In a small biped robot each hip turns about an upright axis. A servo holds it from above, and this plate must hold both lower ends. The datum is the plate's upper face, midway between the axes.

- Axes: 23 mm to the left and right. Each has a flanged ball bearing, 5 × 8 × 2.5 mm, with its flange below. The bearings float up and down and carry no weight.
- Two posts, 8 mm square, stand on the upper face 24 mm to the front and rear, each with an M2.5 thread in its end.
- The ends of clamp rods pass 0.3 mm above the upper face, so nothing may stand up there.
- The thighs swing below. Keep within 35 mm sideways and 30 fore and aft, and leave the corners between free.
- A stalled leg servo pushes one bearing with 54 N in any horizontal direction.
- One a year.

All forces lie in the plane, so a flat plate is enough. It is laser-cut from 2 mm 5052-H32, which matches the 1.9 mm of bearing behind the flange.

A cross joins the four points and leaves the corners open for the thighs. The arm between the bearings is 10 mm wide, and the one to the posts 8, like the posts themselves. Round each bearing the plate widens to 16 mm, which leaves 4 mm of wall. The inside corners are rounded to 2 mm.

The worst push is slantwise at one bearing, 38 N sideways and 38 N fore and aft. One post then takes 37 N sideways, × 19 mm to the root of its 8 mm arm. That bends the arm to 33 MPa, against a yield of 193.

The seats are reamed to 7.99 mm, a light press on the 8 mm rings, with a small chamfer to start them. The screws are countersunk from below, and the upper face stays flat for the passing rods.

The model, in FreeCAD:

```python
"""Yaw plate. Hangs from the uprights and holds both lower yaw bearings; underside up."""

import FreeCAD as App
import Part
from FreeCAD import Vector

HEAVY_STRIP = 2
BAR = 8
M25_CLEAR = 2.9
M25_SINK = 5.6
INSIDE_CORNER = 2
SEAT, LEAD_IN = 7.99, 0.3  # reamed N7, 0.01 tight on the outer ring, whose flange lies against the underside
YAW_X = 23
YAW_BOSS, YAW_ARM = 16, 10
TORSO_D = 56  # between front and back
RAIL_Y = (TORSO_D - BAR) / 2

arm = Part.makeBox(2 * YAW_X, YAW_ARM, HEAVY_STRIP, Vector(-YAW_X, -YAW_ARM / 2, 0))
bar = Part.makeBox(BAR, TORSO_D, HEAVY_STRIP, Vector(-BAR / 2, -TORSO_D / 2, 0))
boss = Part.makeCylinder(YAW_BOSS / 2, HEAVY_STRIP, Vector(-YAW_X, 0, 0))
other_boss = boss.rotated(Vector(0, 0, 0), Vector(0, 0, 1), 180)
plate = arm.multiFuse([bar, boss, other_boss]).removeSplitter()

inside_corners = [
    e for e in plate.Edges
    if abs(e.CenterOfMass.z - HEAVY_STRIP / 2) < 0.01 and abs(abs(e.CenterOfMass.y) - YAW_ARM / 2) < 0.01
]
plate = plate.makeFillet(INSIDE_CORNER, inside_corners)

for x in (-YAW_X, YAW_X):
    plate = plate.cut(Part.makeCylinder(SEAT / 2, HEAVY_STRIP, Vector(x, 0, 0)))
    plate = plate.cut(Part.makeCone(SEAT / 2, SEAT / 2 + LEAD_IN, LEAD_IN, Vector(x, 0, HEAVY_STRIP - LEAD_IN)))

sink_depth = (M25_SINK - M25_CLEAR) / 2  # 90 degree countersink
for y in (-RAIL_Y, RAIL_Y):
    plate = plate.cut(Part.makeCylinder(M25_CLEAR / 2, HEAVY_STRIP, Vector(0, y, 0)))
    plate = plate.cut(Part.makeCone(M25_CLEAR / 2, M25_SINK / 2, sink_depth, Vector(0, y, HEAVY_STRIP - sink_depth)))

result = plate
Part.show(result)
```
